We need a tyre for a small indoor robot that runs on smooth maze panels with 1 mm joints. The axle is 21 mm above the floor. The hub's rim is 13 mm wide, with a radius of 18.2 mm in its middle plane, falling 2 degrees toward both sides, and 1 mm rounded edges. On the inner side a ring of 13.2 mm radius stands out to 9.9 mm from that plane. The wheel turns in a slot 45 mm long that reaches from 10.8 mm inboard to 11.8 mm outboard of the same plane.

Each tyre carries 1.8 N. It should stay on the hub without glue and not slip round it at 0.071 N m. Yearly need: 10,000.

Without glue, the tyre has to hold by stretch and by shape. I make it a natural rubber shell, moulded 0.4 mm smaller in radius than the rim, a stretch of 2.2%. With rubber of 2 MPa stiffness and about 40 mm² of section, the side walls making up for the grooves, the grip is 2π × 2 × 0.022 × 40 = 11 N. At a friction of 0.5 that holds about 0.1 N m, to be tested.

Two 3 mm side walls lie on the rim's faces and keep it from walking off. Their mouth, 13.5 mm in radius, clears the hub's ring by 0.3 mm and stretches 35% to pass the rim.

That inside is undercut, so the tyre is pressed round a loose mandrel and peeled off. The two mould plates part at the middle, on a fine ridge that brings the diameter to 42 mm. Twenty S-shaped cross grooves, 1.7 mm deep, flare 15 degrees toward the tread; the rubber has to give a little as the plates draw off them. At 19 mm wide it clears the slot on both sides.

CAD program (CadQuery, mm):

```python
"""Tyre. A shell that is stretched over the hub."""

import math
import cadquery as cq

TYRE_D, TYRE_W = 42, 19
TREAD_R, CROWN_DROP, SHOULDER_R = 20.8, 1.5, 3.2
TYRE_MOUTH_R, TYRE_EDGE_R, TYRE_MOUTH_DRAFT = 13.5, 0.6, 5
RIDGE_W, PIP_D, PIP_ROOT_D = 0.6, 1.1, 1.4
GROOVES, GROOVE_FLOOR_R, GROOVE_W, GROOVE_FLARE = 20, 19.1, 1.6, 15
GROOVE_WAVE, GROOVE_REACH = 0.8, 8.5
TYRE_GRIP = 0.4  # its stretch on the hub's radius
HUB_FACE = 6.5
RIM_R = 18.2
RIM_CROWN = 2
RIM_EDGE_R = 1


def tan(degrees):
    return math.tan(math.radians(degrees))


def rim_radius(z):
    """The hub's rim falls away on both sides of its middle, which centres the tyre and gives the draft."""
    return RIM_R - abs(z) * tan(RIM_CROWN)


def groove_outline(radius, width):
    """An S-shaped band across the tread: x runs round the tyre, y along the axle."""
    reach, x = GROOVE_REACH, width / 2
    return (
        cq.Workplane("YZ", origin=(radius, 0, 0))
        .moveTo(-x, -reach)
        .threePointArc((-x - GROOVE_WAVE, -reach / 2), (-x, 0))
        .threePointArc((-x + GROOVE_WAVE, reach / 2), (-x, reach))
        .lineTo(x, reach)
        .threePointArc((x + GROOVE_WAVE, reach / 2), (x, 0))
        .threePointArc((x - GROOVE_WAVE, -reach / 2), (x, -reach))
        .close()
        .val()
    )


half = TYRE_W / 2
depth = TYRE_D / 2 - GROOVE_FLOOR_R
floor = groove_outline(GROOVE_FLOOR_R, GROOVE_W)
top = groove_outline(TYRE_D / 2, GROOVE_W + 2 * depth * tan(GROOVE_FLARE))
groove = cq.Solid.makeLoft([floor, top], True)

mouth = TYRE_MOUTH_R + (half - HUB_FACE) * tan(TYRE_MOUTH_DRAFT)
seat = rim_radius(HUB_FACE) - TYRE_GRIP
shoulder = TREAD_R - CROWN_DROP
inside = [(seat, HUB_FACE), (TYRE_MOUTH_R, HUB_FACE), (mouth, half), (shoulder, half)]
outline = (
    cq.Workplane("XY")
    .polyline([(r, -z) for r, z in reversed(inside)] + [(RIM_R - TYRE_GRIP, 0)] + inside)
    .threePointArc((TREAD_R, 0), (shoulder, -half))
    .close()
    .val()
)
section = cq.Sketch().face(outline)
for corner, radius in ((shoulder, SHOULDER_R), (mouth, TYRE_EDGE_R), (seat, RIM_EDGE_R)):
    section = section.reset().vertices().filter(lambda v: abs(v.X - corner) < 0.01).fillet(radius)
section = section.reset()

around = cq.Workplane("XY").polarArray(0, 0, 360, GROOVES)
tyre = (
    cq.Workplane("XZ")
    .placeSketch(section)
    .revolve(360, (0, 0, 0), (0, 1, 0))
    .cut(around.eachpoint(lambda loc: groove.moved(loc)))
)

# The ridge round the middle, where the mould parts
ridge = (
    cq.Workplane("XZ")
    .polyline([
        (GROOVE_FLOOR_R - RIDGE_W, -RIDGE_W),
        (TYRE_D / 2, -RIDGE_W / 3),
        (TYRE_D / 2, RIDGE_W / 3),
        (GROOVE_FLOOR_R - RIDGE_W, RIDGE_W),
    ])
    .close()
    .revolve(360, (0, 0, 0), (0, 1, 0))
)
tyre = tyre.union(ridge)

# A pip wherever the ridge crosses a groove
pip = cq.Solid.makeCone(
    PIP_ROOT_D / 2, PIP_D / 2, depth, cq.Vector(TREAD_R - depth, 0, 0), cq.Vector(1, 0, 0)
)
tyre = tyre.union(around.eachpoint(lambda loc: pip.moved(loc)))

result = tyre
```
